This part closes the vacuum chamber of a carton gripper from above and carries the suction plate under it. Datum is its centre, x lengthwise. The suction plate below is 760 × 410 mm, with a chamber of 700 × 264 mm; ten M6 screws come up from it at x ±123 and ±369, y ±194, and at x ±369, y 0. Two webs above have M10 threads at x ±180, y ±40 and ±120. Two ejectors and a vent valve stand at y ±95 and 0, each with a 32 mm port, a face O-ring and M10 threads at x ±50. Six vacuum switches (M10) go at x ±25, ±143 and ±261, alternately at y ±158, each over a passage with a face O-ring in the suction plate, two hose fittings (M10) at x −120, y ±112, and a sensor box between these (M4 at y ±72). A skirt leaves 770 × 420 mm. The chamber reaches 60 kPa of vacuum; cartons pull with 2.6 kN. Weight counts against payload. 600 a year.

Outside air presses on this lid with 60 kPa, so its thickness comes from bending over the 264 mm chamber. At 12 mm, a strip 1 mm wide sees 0.06 × 264² / 8 = 523 N·mm, or 6 × 523 / 12² = 22 MPa, and sags by less than 0.4 mm. That also gives the M6 screws two diameters of thread and takes the switches' M10 threads directly.

I choose 6061-T6 plate to save payload. It is laser cut to 760 × 410 mm, matches the suction plate, and leaves 5 mm to the skirt all round.

Ports and screw clearance holes are cut with the outline. The threads are then drilled and tapped in a jig. Screws for webs, ejectors and valve pass up from the chamber through 11 mm holes, with sealing washers under their heads. The underside stays flat for the gasket and the switches' O-rings, and the top for those of the ports. The plate is powder coated with its threads plugged.

CAD program (build123d, mm):

```python
"""Hood plate. x and y count from its centre, z from the robot's tool flange, 751 above the plate's top."""

import math
from typing import NamedTuple
from build123d import *

def polar(radius, angle, about=(0, 0)):
    return (about[0] + radius * math.cos(math.radians(angle)), about[1] + radius * math.sin(math.radians(angle)))


def grid(xs, ys):
    return tuple((x, y) for x in xs for y in ys)


def corners(x, y):
    return ((x, y), (-x, y), (-x, -y), (x, -y))


def top(z, at=(0, 0)):
    return Plane((*at, z), (1, 0, 0), (0, 0, 1))


def under(z, at=(0, 0)):
    return Plane((*at, z), (1, 0, 0), (0, 0, -1))


PITCH = {3: 0.5, 4: 0.7, 5: 0.8, 6: 1, 8: 1.25, 10: 1.5, 12: 1.75, 16: 2, 20: 1.5, 24: 3, 30: 2, 36: 2}
CLEAR = {3: 3.4, 4: 4.5, 5: 5.5, 6: 6.6, 8: 9, 10: 11, 12: 13.5, 16: 17.5, 24: 30}
CENTRE = ((0, 0),)


class Holes(NamedTuple):
    """Like holes in one face. kind: drill, tap, ream, bore (a fitted seat) or sink (a spot face or counterbore)."""
    face: Plane
    spots: tuple
    d: float
    depth: float
    kind: str = "drill"
    through: bool = False

    def places(self, lift=0):
        return [self.face.location * Pos(x, y, lift) for x, y in self.spots]

    @property
    def pilot(self):
        """Diameter and depth of the drill that goes before a tap or reamer."""
        if self.kind == "tap":
            return round(self.d - PITCH[self.d] + 0.01, 1), self.depth + 3 * PITCH[self.d]
        return self.d - 0.3, self.depth + 0.5

    @property
    def lead_in(self):
        return {"bore": 1.0, "ream": 0.5}.get(self.kind, 0)


HOOD_T, HOOD_Z = 12, -751  # thickness, and the height of the top face
WEB_X = (-180, 180)
WEB_TOP_Y = (-290, -100, 100, 290)
WEB_SHOULDER_Y = (-190, 190)
WEB_FOOT_Y = (-120, -40, 40, 120)
WEB_TOP_SPOTS, WEB_SHOULDER_SPOTS, WEB_FOOT_SPOTS = (grid(WEB_X, ys) for ys in (WEB_TOP_Y, WEB_SHOULDER_Y, WEB_FOOT_Y))
HOOD_SPOTS = grid((-369, -123, 123, 369), (-194, 194)) + grid((-369, 369), (0,))
EJECTOR_SPOTS = grid((0,), (-95, 95))
VENT_SPOTS = CENTRE
VACUUM_PORT = 32
PORT_SPOTS = EJECTOR_SPOTS + VENT_SPOTS
PORT_TAPS = Holes(under(0), grid((-50, 50), (0,)), 10, 20, "tap", True)
PORT_SCREW_SPOTS = tuple((x + dx, y + dy) for x, y in PORT_SPOTS for dx, dy in PORT_TAPS.spots)
CELL_X, CELL_Y = (-295, -177, -59, 59, 177, 295), (-118, 0, 118)
HOOD_PORTS = Holes(top(HOOD_Z), grid((-120,), (-112, 112)), 10, HOOD_T, "tap", True)
SWITCH_OFFSET = (34, 40)
SWITCH_SPOTS = tuple((x - math.copysign(SWITCH_OFFSET[0], x), (-1) ** k * (CELL_Y[-1] + SWITCH_OFFSET[1])) for k, x in enumerate(CELL_X))
SWITCH_TAPS = Holes(top(HOOD_Z), SWITCH_SPOTS, 10, HOOD_T, "tap", True)
SENSOR_BOX_TAPS = Holes(top(HOOD_Z, (HOOD_PORTS.spots[0][0], 0)), grid((0,), (-72, 72)), 4, 7.5, "tap")
HOOD_TAPS = [Holes(top(HOOD_Z), HOOD_SPOTS, 6, HOOD_T, "tap", True), HOOD_PORTS, SWITCH_TAPS, SENSOR_BOX_TAPS]
SUCTION = (760, 410)
SUCTION_R = 10
SUCTION_Z = HOOD_Z - HOOD_T


def belt(circles):
    """The outline that runs anticlockwise round circles (x, y, radius); a negative radius is a hollow."""
    runs = []
    for a, b in zip(circles, (*circles[1:], circles[0])):
        heading = math.atan2(b[1] - a[1], b[0] - a[0]) + math.asin((a[2] - b[2]) / math.dist(a[:2], b[:2]))
        runs.append((polar(a[2], math.degrees(heading) - 90, a), polar(b[2], math.degrees(heading) - 90, b), (math.cos(heading), math.sin(heading))))
    with BuildSketch() as outline:
        with BuildLine():
            for (start, end, heading), following in zip(runs, (*runs[1:], runs[0])):
                Line(start, end)
                TangentArc(end, following[0], tangent=heading)
        make_face()
    return outline.sketch


def rounded(points, radius=0):
    with BuildSketch() as outline:
        area = sum(a[0] * b[1] - a[1] * b[0] for a, b in zip(points, (*points[1:], points[0])))
        Polygon(*(points if area > 0 else points[::-1]), align=None)
        if radius:
            fillet(outline.vertices(), radius)
    return outline.sketch


def oblong(size, radius, at=(0, 0)):
    """A rectangle with round corners, as circles for belt()."""
    return tuple((at[0] + x, at[1] + y, radius) for x, y in corners(size[0] / 2 - radius, size[1] / 2 - radius))


def spun(points, face=Plane.XY, radius=0):
    """A body of revolution about the face's normal from points (radius, height); corners off the axis may be rounded."""
    with BuildPart() as body:
        with BuildSketch(Plane.XZ) as half:
            add(rounded(points))
            if radius:
                fillet([v for v in half.vertices() if v.X > 0], radius)
        revolve(axis=Axis.Z)
    return face.location * body.part


def drill_point(d):
    """The height of a twist drill's 118 degree point."""
    return d / 2 / math.tan(math.radians(59))


def machine(*patterns):
    """Cuts holes in the part that is being built."""
    cutters = []
    for holes in patterns:
        r, c, deep = holes.d / 2, holes.lead_in, holes.depth + holes.through
        wall = [(0, 1), (r + c + 1, 1), (r, -c), (r, -deep)] if c else [(0, 2), (r, 2), (r, -deep)]
        if holes.through or holes.kind in ("bore", "sink"):
            floor = [(0, -deep)]
        elif holes.kind == "drill":
            floor = [(0, -deep - drill_point(holes.d))]
        else:
            d, drilled = holes.pilot
            floor = [(d / 2, -deep), (d / 2, -drilled), (0, -drilled - drill_point(d))]
        cutter = spun(wall + floor)
        cutters += [place * cutter for place in holes.places()]
    if cutters:
        add(cutters, mode=Mode.SUBTRACT)


def plate(circles, z, thickness, *holes):
    """A flat piece on height z; holes are (spots, diameter)."""
    with BuildPart() as flat:
        with BuildSketch(top(z)):
            add(belt(circles))
            for spots, d in holes:
                with Locations(*spots):
                    Circle(d / 2, mode=Mode.SUBTRACT)
        extrude(amount=thickness)
    return flat.part


with BuildPart() as hood:
    add(plate(oblong(SUCTION, SUCTION_R), SUCTION_Z, HOOD_T, (PORT_SPOTS, VACUUM_PORT), (WEB_FOOT_SPOTS + PORT_SCREW_SPOTS, CLEAR[10])))
    machine(*HOOD_TAPS)

result = hood.part
```
